A toy dog reacts when a child holds a bone to its nose. The bone hides a strong magnet in each end, and these must never come out: swallowed magnets can kill. This is the upper half of its shell.

- It meets the lower half on a flat seam, with a bone-shaped outline of 70 × 35 mm. The closed bone is 20 thick.
- Magnets: two cylinders, 10 mm across and 10 long, lying lengthwise on the seam, centred 21.5 mm either side of the middle.
- The lower half has 2 mm dowel sockets at (25, 10.8) and (−25, −10.8), and lets in two 2.2 mm screws at ±9 on the long axis. They reach 4.9 mm past the seam.
- It must survive a 90 N pull, and a child who owns a screwdriver.
- 100,000 a year.

Screws alone would fail the child with the screwdriver, so the seam must also be cemented. ABS allows a solvent joint that becomes part of the wall, and the two screws draw it tight while it sets. Each has about 3 mm of full thread, π × 2.2 × 3 × 20 MPa = 415 N, so either could hold the 90 N by itself.

The half is an open shell with a wall of 1.5 mm, parted at the seam: a shaft that flares into four round knuckles, with no sharp edge to bite on. Two 4.4 mm bosses take the screws.

Each magnet lies in a half-round cradle with 0.1 mm of room all round, between two cross ribs. It is glued in as well, so it doesn't hammer against the end wall when the bone is dropped. Two dowels on a diagonal line up the outlines, so no step is left at the seam for a fingernail to start on.

The model, in CadQuery:

```python
"""Bone half."""

import math
import cadquery as cq

WALL = 1.6
RIB = 1.2
RIB_DRAFT = 0.6
FIT = 0.1
RUN = 0.2
LEAD = 0.4
PILOT_D = 1.7
BOSS_D = 4.4
SHORT = 6.5
DOWEL_D, DOWEL_H, DOWEL_BOSS_D = 2, 2, 4
BONE_L = 70
BONE_W = 35
BONE_T = 20
BONE_SHAFT_D = 17
BONE_FLARE, BONE_END = (20, 9.2), 31.5
MAGNET_D, MAGNET_H, MAGNET_X, BONE_SCREW_X = 10, 10, 21.5, 9  # one in each end, north outward; either end closes a magnetic (reed) switch inside the dog's muzzle from 7 mm before its nose (2 mT at the switch)


def slope(angle):
    return math.tan(math.radians(angle))


def post(d, start, end, draft=RIB_DRAFT):
    """A round post along Z, d across at its start; it widens toward its end by the draft."""
    high = abs(end - start)
    way = cq.Vector(0, 0, math.copysign(1, end - start))
    return cq.Solid.makeCone(d / 2, d / 2 + high * slope(draft), high, cq.Vector(0, 0, start), way)


def block(length, width, start, end, draft=RIB_DRAFT):
    """A rectangular block along Z; it widens toward its end by the draft."""
    grown = 2 * abs(end - start) * slope(draft)
    return (
        cq.Workplane("XY", origin=(0, 0, start))
        .rect(length, width)
        .workplane(offset=end - start)
        .rect(length + grown, width + grown)
        .loft(ruled=True)
    )


def pilot(mouth, bottom):
    """The cored hole of a thread-forming screw."""
    return post(PILOT_D - abs(mouth - bottom) * slope(RIB_DRAFT), bottom, mouth)


def pair(at):
    return [at, (-at[0], at[1])]


def placed(shape, points):
    """A copy of the shape at each point."""
    return cq.Workplane("XY").pushPoints(points).eachpoint(lambda loc: shape.moved(loc))


def bone_body(wall=0.0):
    """Half of it, on z = 0: a shaft that flares into four knuckles."""
    r, x, y = BONE_T / 2, (BONE_L - BONE_T) / 2, (BONE_W - BONE_T) / 2
    at, flare, end = BONE_FLARE[0], BONE_FLARE[1] - wall, BONE_END - wall
    middle = BONE_SHAFT_D / 2 - wall
    waist = cq.Edge.makeThreePointArc(cq.Vector(-at, flare), cq.Vector(0, middle), cq.Vector(at, flare))
    tip = cq.Edge.makeTangentArc(cq.Vector(at, flare), waist.tangentAt(1), cq.Vector(end, 0)).positionAt(0.5)
    shaft = (
        cq.Workplane("XY")
        .moveTo(-end, 0)
        .threePointArc((-tip.x, tip.y), (-at, flare))
        .threePointArc((0, middle), (at, flare))
        .threePointArc((tip.x, tip.y), (end, 0))
        .close()
        .revolve(360, (0, 0, 0), (1, 0, 0))
    )
    knuckles = cq.Workplane("XY").rarray(2 * x, 2 * y, 2, 2).sphere(r - wall)
    upper = cq.Workplane("XY").box(2 * BONE_L, 2 * BONE_W, BONE_T, centered=(True, True, False))
    return shaft.union(knuckles).intersect(upper)


pins = [(way * (BONE_L - BONE_T) / 2, way * (BONE_W / 2 - BONE_T / 3)) for way in (1, -1)]
screws = pair((BONE_SCREW_X, 0))
magnets = pair((MAGNET_X, 0))

rib = block(RIB + 0.8, MAGNET_D + 2 * RIB, -1, BONE_T)
ribs = [(x + way * (MAGNET_H / 2 + FIT), 0) for x, _ in magnets for way in (1, -1)]
room = (
    bone_body(WALL - FIT)
    .cut(placed(post(DOWEL_BOSS_D, -1, BONE_T), pins))
    .cut(placed(post(BOSS_D, -1, BONE_T), screws))
    .cut(placed(rib.val(), ribs))  # the magnets' cradles
)

magnet = (
    cq.Workplane("YZ")
    .circle((MAGNET_D + RUN) / 2)
    .extrude(MAGNET_H, both=True)
    .intersect(block(MAGNET_H + RUN, BONE_W, MAGNET_D, -1))
)

# a locating pin with a chamfered tip
dowel = (
    cq.Workplane("XY", origin=(0, 0, -DOWEL_H))
    .circle(DOWEL_D / 2)
    .extrude(DOWEL_H + 0.5)
    .faces("<Z")
    .chamfer(LEAD)
)

result = (
    bone_body()
    .cut(room)
    .cut(placed(magnet.val(), magnets))
    .union(placed(dowel.val(), pins))
    .cut(placed(pilot(-1, SHORT - 1), screws))
)
```
